Each end of a drum lampshade has a wire ring and a raw panel edge. This part covers both and finishes the rim. There are two on every lamp, so 20,000 a year.

Datum: the ring's centre line, at 232.2 mm radius, with the panel running away from the rim.
- Ring: 4 mm wire.
- Panel: film and ivory cotton-linen cloth, 0.8 mm together, lying against the ring's outside. Its outer face is at 235 mm radius, and its cut edge is level with the datum.
- At one rim, three 4 mm wires meet the ring from the panel's side, in line with it. The part must pass them uncut.
- It must match the shade, show no raw panel edge and stay on under light handling.
- The shade may be 520 mm wide at most. A 100 W bulb is 200 mm away.

To match the panel, this is a strip of the same cotton and linen cloth, 0.4 mm thick and cut on the bias. Bias cloth stretches, so it can be formed over the round rim without pleats and then trimmed.

In section it is a narrow U. It passes over the ring and comes down 4 mm below the ring's centre line on both sides. Outside, that covers the panel's cut edge by 4 mm and gives the glue a band to hold on. Inside, the leg lies against the ring and ends 2 mm past its underside.

The inner leg lies just inside the ring's wire, so it passes the three joining wires without a cut. Outside, the cloth adds 0.4 mm a side, which makes the shade 470.8 mm across.

CAD program (FreeCAD, mm):

```python
"""Shade binding."""

import FreeCAD as App
import Part
from FreeCAD import Vector

SHADE_D = 470
FABRIC_T, LINER_T, RING_WIRE, HEM_LEG = 0.4, 0.4, 4, 4
HEM_R = (RING_WIRE + LINER_T + FABRIC_T) / 2
RING_IN = HEM_R + FABRIC_T
RING_X = SHADE_D / 2 - HEM_R

# Bias tape of the shade's cloth, folded over ring and panel edge in place of a tucked margin
outer_arc = Part.Arc(
    Vector(RING_X - RING_IN, 0, 0),
    Vector(RING_X, 0, RING_IN),
    Vector(RING_X + RING_IN, 0, 0),
).toShape()
right_leg = Part.makePolygon([
    Vector(RING_X + RING_IN, 0, 0),
    Vector(RING_X + RING_IN, 0, -HEM_LEG),
    Vector(RING_X + HEM_R, 0, -HEM_LEG),
    Vector(RING_X + HEM_R, 0, 0),
])
inner_arc = Part.Arc(
    Vector(RING_X + HEM_R, 0, 0),
    Vector(RING_X, 0, HEM_R),
    Vector(RING_X - HEM_R, 0, 0),
).toShape()
left_leg = Part.makePolygon([
    Vector(RING_X - HEM_R, 0, 0),
    Vector(RING_X - HEM_R, 0, -HEM_LEG),
    Vector(RING_X - RING_IN, 0, -HEM_LEG),
    Vector(RING_X - RING_IN, 0, 0),
])
profile = Part.Wire([outer_arc] + right_leg.Edges + [inner_arc] + left_leg.Edges)
binding = Part.Face(profile).revolve(Vector(0, 0, 0), Vector(0, 0, 1), 360)

result = binding
Part.show(result)
```
